At the tail of an underwater vehicle a downward camera hangs under a plate that spans the two side panels; one is needed a year. With x from the centre plane, y aft and heights from the plate's underside, the panels' inner faces are at x = ±145 mm and have 4.5 mm holes at y = 214 and 230, 4 mm up. The camera housing's top, 62 mm across, is centred at y = 292 and has four M4 threads at 23 mm radius, on the diagonals; two fittings, 16 mm across flats, rise from it at y = 281 and 303. Upright thrusters with 97 mm ducts stand lower down at x = ±104, y = 288 and draw water from above. Allow for a hand's 200 N anywhere on the camera, which reaches 125 mm down, in pool water.

Everything here lies in one plane, so the plate is profile cut from 8 mm 6061, drilled and anodised. At 8 mm, an M4 thread in the end face keeps 2 mm of metal above and below.

A strip 30 mm wide spans the panels and ends at y = 237, just ahead of the ducts. From it a tongue only 76 mm wide reaches back to the camera, which leaves the water above the thrusters open. Its roots have 15 mm radii. A slot 45 x 23 mm lets both fittings through between the four screws.

Four more slots take out about 95 g. They leave 7 mm strips, which are the weakest place. With 200 N fore or aft at the camera's foot, 129 mm below the plate's middle, each end takes 13 N m; over strips 23 mm apart, that is about 560 N per strip. Bending over half the 60 mm straight gives 560 x 30 = 16,800 N mm. Over 75 mm³ that is 225 MPa, four fifths of yield, and the strips' own stiffness against twist, left out here, eases it.

CAD program (CadQuery, mm):

```python
"""Rear plate."""

import math
import cadquery as cq

PITCH = {3: 0.5, 4: 0.7, 5: 0.8, 10: 1.5, 11.11: 1.27, 12.7: 1.27}
CORE = {3: 2.5, 4: 3.3, 5: 4.2, 10: 8.5, 11.11: 9.9, 12.7: 11.5}
CLEAR = {3: 3.4, 4: 4.5, 5: 5.5}
INNER = 145
SHELF_T = 8
REAR_PLATE_Y, REAR_PLATE_SCREWS, TONGUE = (207, 237), (214, 230), 76
DOWN_Y = 292
DOWN_MOUNT_R = 23
DOWN_PORT = 11
SIDES = (-1, 1)
FILLET = 15


def tapped(places, thread, depth):
    """A blind thread, drilled two and a half pitches deeper."""
    core_depth = depth + math.ceil(5 * PITCH[thread]) / 2
    core = places.circle(CORE[thread] / 2).extrude(core_depth)
    return core.union(places.circle(thread / 2).extrude(depth, combine=False))


low, high = REAR_PLATE_Y
middle = (low + high) / 2
half = TONGUE / 2

plate = (
    cq.Workplane("XY")
    .moveTo(-INNER, low)
    .lineTo(INNER, low)
    .lineTo(INNER, high)
    .lineTo(half + FILLET, high)
    .tangentArcPoint((half, high + FILLET), relative=False)
    .lineTo(half, DOWN_Y)
    .threePointArc((0, DOWN_Y + half), (-half, DOWN_Y))
    .lineTo(-half, high + FILLET)
    .tangentArcPoint((-half - FILLET, high), relative=False)
    .lineTo(-INNER, high)
    .close()
    .extrude(SHELF_T)
)

down = cq.Workplane("XY", origin=(0, DOWN_Y, 0))
plate = (
    plate
    .cut(down.slot2D(2 * DOWN_PORT + 23, 23, 90).extrude(SHELF_T))
    .cut(
        cq.Workplane("XY", origin=(0, middle, 0))
        .pushPoints([(-84, 0), (0, 0), (84, 0)])
        .slot2D(76, 16)
        .extrude(SHELF_T)
    )
    .cut(cq.Workplane("XY", origin=(0, high + 15, 0)).slot2D(48, 22).extrude(SHELF_T))
    .cut(down.polarArray(DOWN_MOUNT_R, 45, 360, 4).circle(CLEAR[4] / 2).extrude(SHELF_T))
)

for side in SIDES:
    end = cq.Plane(origin=(side * INNER, 0, SHELF_T / 2), xDir=(0, 1, 0), normal=(-side, 0, 0))
    places = cq.Workplane(end).pushPoints([(y, 0) for y in REAR_PLATE_SCREWS])
    plate = plate.cut(tapped(places, 4, 12))

result = plate
```
